In a DN250 globe valve this piece closes the seat, a flat stainless ring from 225 to 233 mm in diameter. Heights count from the seat's face. A 40 mm stem with a crowned tip pushes down on it 24 mm up, with as much as 100 kN, and the piece must be able to tilt slightly to find the seat. For lifting, the stem has a groove holding a two-part ring, 52 mm across and 10 mm thick, whose underside lies at 38.5 mm. A nut with an M60x2 thread 18 mm long clamps that ring from above; over the thread it has a 57 mm neck 16 mm long, where an M8 x 16 set screw must lock it. Pressure left above can resist lifting with 66 kN. It goes in through a 262 mm opening and works in water, oil or steam at 16 bar; 400 a year.

The sealing face must resist wear against a stainless seat, so the disc is stainless steel 420, forged with its boss, turned, hardened and ground on the face.

At 238 mm it covers the seat by 2.5 mm all round and still passes the opening. The underside is dished 2 mm inside a 212 mm circle, so only a narrow flat band needs grinding.

The stem stands in a pocket of 40.4 mm. That 0.4 mm of play lets the disc rock on the crowned tip. The pocket's floor is 22 mm thick, and 100 kN shears it at about 36 MPa round the stem. Outside the boss the back slopes from 30 mm down to 14 mm at the rim.

A ledge at 38.5 mm supports the split ring, and the M60x2 thread above it starts from a relief groove. The 90 mm boss has a cross hole at 71.5 mm, where the set screw reaches the nut's neck.

The model, in FreeCAD:

```python
"""Disc."""

import FreeCAD as App
import Part
from FreeCAD import Vector

TIP_H = 14
SPLIT_D = 52
SPLIT_T = 10
DISC_D, DISC_RIM, DISC_T, DISC_BOSS_D, POCKET_Z = 238, 14, 30, 90, 24
DISC_DISH_R, DISC_DISH = 106, 2  # the underside is dished inside its sealing face
GUIDE_BORE = 40.4  # in pocket and nut: the stem guides the disc at both ends of its boss
DISC_THREAD = 60
DISC_THREAD_L = 18
RELIEF = 5
SWIVEL_PLAY = 0.5
HEAD_GAP = 0.6
DISC_NUT_L = 34
DISC_LOCK_D = 8
SPLIT_Z = POCKET_Z + TIP_H + SWIVEL_PLAY  # the ledge on which the disc nut clamps the split ring
DISC_NUT_Z = SPLIT_Z + SPLIT_T
DISC_H = DISC_NUT_Z + DISC_NUT_L - HEAD_GAP
DISC_LOCK_Z = DISC_NUT_Z + DISC_THREAD_L + DISC_LOCK_D / 2 + 1


def disc_section():
    r, boss, thread, pocket = DISC_D / 2, DISC_BOSS_D / 2, DISC_THREAD / 2, GUIDE_BORE / 2
    seat, ledge, mouth = SPLIT_D / 2 + 0.5, DISC_NUT_Z - RELIEF, DISC_NUT_Z + DISC_THREAD_L
    outside = [(0, DISC_DISH), (DISC_DISH_R - 2 * DISC_DISH, DISC_DISH), (DISC_DISH_R, 0), (r - 0.5, 0), (r, 0.5), (r, DISC_RIM),
               (boss + 6, DISC_T), (boss, DISC_T + 6), (boss, DISC_H - 1), (boss - 1, DISC_H)]
    inside = [(thread + 0.5, DISC_H), (thread + 0.5, mouth), (thread, mouth),
              (thread, DISC_NUT_Z), (thread + 0.5, DISC_NUT_Z), (thread + 0.5, ledge),  # thread relief
              (seat, ledge), (seat, SPLIT_Z), (pocket, SPLIT_Z), (pocket, POCKET_Z), (0, POCKET_Z)]
    return outside + inside


points = [Vector(x, 0, z) for x, z in disc_section()]
section = Part.Face(Part.makePolygon(points + points[:1]))
disc = section.revolve(Vector(0, 0, 0), Vector(0, 0, 1), 360)

# lock hole through one side of the boss, towards +Y
lock_hole = Part.makeCylinder(DISC_LOCK_D / 2, DISC_BOSS_D, Vector(0, 0, DISC_LOCK_Z), Vector(0, 1, 0))

result = disc.cut(lock_hole)
Part.show(result)
```
